A pedal sits on two pins in a test fixture. A round one, 5.95 mm in diameter, already fixes its position; design the second, which only stops the pedal from turning about the first. The holes in the pedal are 6.1 mm wide, 8 mm deep and nominally 90.6 mm apart, but this distance may be off by 0.4 mm. Taking the top of the 12 mm aluminium carrier plate as datum, the pedal's underside lies 7 mm higher, on a plastic nest with a 6.00 mm hole. The plate has a reamed 6.00 mm hole for the pin. Sideways push is at most 30 N, repeated with every pedal; 24 pins a year.

A second round pin would jam as soon as the holes' distance strayed by more than 0.15 mm, the play of both pins together. This one must be tight across the line between the pins and loose along it.

I turn it from 420 stainless, mill four flats, then harden and grind it. The flats form a rhombus with diagonals of 4.4 mm along that line and 7.6 mm across it. They leave two lands 1 mm wide of the 5.95 mm diameter. In a 6.1 mm hole those lands can shift 0.34 mm along the line; the round pin's own 0.075 mm of play brings this to 0.41 mm either way.

The flats are 8 mm long and start 1 mm below the pedal's underside, so no full round enters the pedal. A 6.02 mm shank, 10 mm long, presses into the plate. The total is 24 mm, with a 2.5 mm cone to lead the pedal on.

The part in CadQuery (millimetres):

```python
"""Diamond pin. z runs up from its lower end, so the carrier plate's top lies at z = 10; x runs along the line between the pins."""

import math
import cadquery as cq

DOWEL, DOWEL_GRIP = 6, 0.02  # the plate's reamed hole, and how much larger the shank is, to grip in it
PIN_L = 24
PIN_SHANK = 10
PIN_NOSE = 2.5
PIN_TIP = 3
DIAMOND, DIAMOND_L = (4.4, 7.6), 8  # diagonals of the rhombus that leaves two lands of 1 mm (DIN 6321 C), and its length


def polar(radius, angle):
    return radius * math.cos(math.radians(angle)), radius * math.sin(math.radians(angle))


def turned(*corners):
    """A body of revolution about z through corners (diameter, z)."""
    return (
        cq.Workplane("XZ")
        .polyline([(d / 2, z) for d, z in corners])
        .close()
        .revolve(360, (0, 0, 0), (0, 1, 0))
    )


PIN_CORNERS = [(DOWEL - 1, 0), (DOWEL + DOWEL_GRIP, 1), (DOWEL + DOWEL_GRIP, PIN_SHANK), (DOWEL - 0.05, PIN_SHANK), (DOWEL - 0.05, PIN_L - PIN_NOSE), (PIN_TIP, PIN_L)]
DIAMOND_CORNERS = [polar(DIAMOND[k % 2] / 2, 90 * k) for k in range(4)]


def make_locating_pin():  # the round pin, before its flats are milled; its lower end is pressed in, and the cone leads the pedal on
    return turned((0, 0), *PIN_CORNERS, (0, PIN_L))


flats = (
    cq.Workplane("XY")
    .workplane(offset=PIN_L)
    .circle(DOWEL)
    .polyline(DIAMOND_CORNERS)
    .close()
    .extrude(-DIAMOND_L)
)

result = make_locating_pin().cut(flats)
```
